A small wheel turns a magnet whose angle helps an encoder to count turns. The count works only if this wheel has exactly 43 teeth.

It is driven by a 41-tooth pinion of glass-filled PPS, module 0.5, pressure angle 20°, 3 mm wide, on a centre distance of 21 mm. The pinion's teeth are thinned by 0.09 mm; we want 0.18 mm of backlash in all. Both gears' front faces lie at zero. The wheel sits on a steel spindle of 2.99 mm with a flat 1.2 mm from its axis. A clip stops it in front at zero. Behind it, at 4.2 mm, is a ball bearing whose inner ring is 4.2 mm outside; the shield round that ring stands still. Greased, 95 to 105 °C, friction load only, about 3,300 rpm at most. Make 5,000 a year.

With 43 teeth of module 0.5 the wheel is 22.5 mm over its tips. Its teeth are thinned by 0.09 mm to complete the backlash, and they are 3 mm wide like the pinion's.

The space between wheel and bearing needs a distance piece, so I mould a boss on the back. It ends at 4.0 mm, which leaves the spindle 0.2 mm of float between clip and bearing. Its diameter is 4.2 mm, the same as the inner ring's: any wider and it could rub on the standing shield.

PBT with 30 percent glass stays stable at 105 °C and runs against the PPS pinion in grease. It stretches too little to be pressed on, so the D bore has 0.04 mm of play and is bonded; the flat fixes the angle. Teeth, boss and bore all lie in one half of the injection mould, which keeps them concentric.

The part in FreeCAD (millimetres):

```python
"""Counter wheel A."""

import FreeCAD as App
import Part
from FreeCAD import Vector
from math import acos, cos, degrees, pi, radians, sin, tan

STUB_AT = 163
HUB_L = 6.7
SLIDER_GAP = 3.6
SLIDER_AT = STUB_AT + HUB_L
PINION_AT = SLIDER_AT + SLIDER_GAP + HUB_L
DECK_AT = 185
SPINDLE_BEARING, SPINDLE_RIM = (3, 7, 3), (8.1, 0.8)  # F683ZZ and its flange
MODULE = 0.5
GEAR_W = 3
BACKLASH = 0.18
WHEEL_TEETH = (43, 44, 45)
SPINDLE_FLAT = 1.2
GEAR_PLAY = 0.04  # on the D bores, for epoxy: glass-filled hubs stretch too little for a press fit
WHEEL_BOSS, WHEEL_FLOAT = 4.2, 0.2  # the boss stays inside the bearing's shield


def polar(radius, angle):
    return Vector(radius * cos(radians(angle)), radius * sin(radians(angle)), 0)


SPINDLE_R = SPINDLE_BEARING[0] / 2 - 0.003


def gear_outline(teeth):
    """Involute teeth of 20 degrees, one of them on +x."""
    pitch_r = MODULE * teeth / 2
    base_r, root_r, tip_r = pitch_r * cos(radians(20)), pitch_r - 1.4 * MODULE, pitch_r + MODULE

    def half_angle(r):
        pressure = acos(min(base_r / r, 1))
        return degrees((pi * MODULE - BACKLASH) / 4 / pitch_r + tan(radians(20)) - radians(20) - tan(pressure) + pressure)

    edges = []
    for k in range(teeth):
        at = 360 * k / teeth
        rising = [polar(r, at - half_angle(r)) for r in (root_r, pitch_r, tip_r)]
        falling = [polar(r, at + half_angle(r)) for r in (tip_r, pitch_r, root_r)]
        next_root = polar(root_r, 360 * ((k + 1) % teeth) / teeth - half_angle(root_r))
        edges += [
            Part.Arc(*rising).toShape(),
            Part.LineSegment(rising[-1], falling[0]).toShape(),
            Part.Arc(*falling).toShape(),
            Part.LineSegment(falling[-1], next_root).toShape(),
        ]
    return Part.Face(Part.Wire(edges))


def gear(teeth, bore_r, flat, flat_angle, boss_d, length):
    """A gear on a D bore; a boss, if longer than the teeth, faces the bearing's inner ring."""
    wheel = gear_outline(teeth).extrude(Vector(0, 0, GEAR_W))
    wheel = wheel.fuse(Part.makeCylinder(boss_d / 2, length)).removeSplitter()
    corner = polar(flat + bore_r, flat_angle) - Vector(bore_r, bore_r, 0)
    bore = Part.makeCylinder(bore_r, length).cut(Part.makeBox(2 * bore_r, 2 * bore_r, length, corner))
    return wheel.cut(bore)


teeth = WHEEL_TEETH[0]

result = gear(teeth, SPINDLE_R + GEAR_PLAY / 2, SPINDLE_FLAT + GEAR_PLAY / 2, 90, WHEEL_BOSS,
              DECK_AT - SPINDLE_RIM[1] - WHEEL_FLOAT - PINION_AT)
Part.show(result)
```
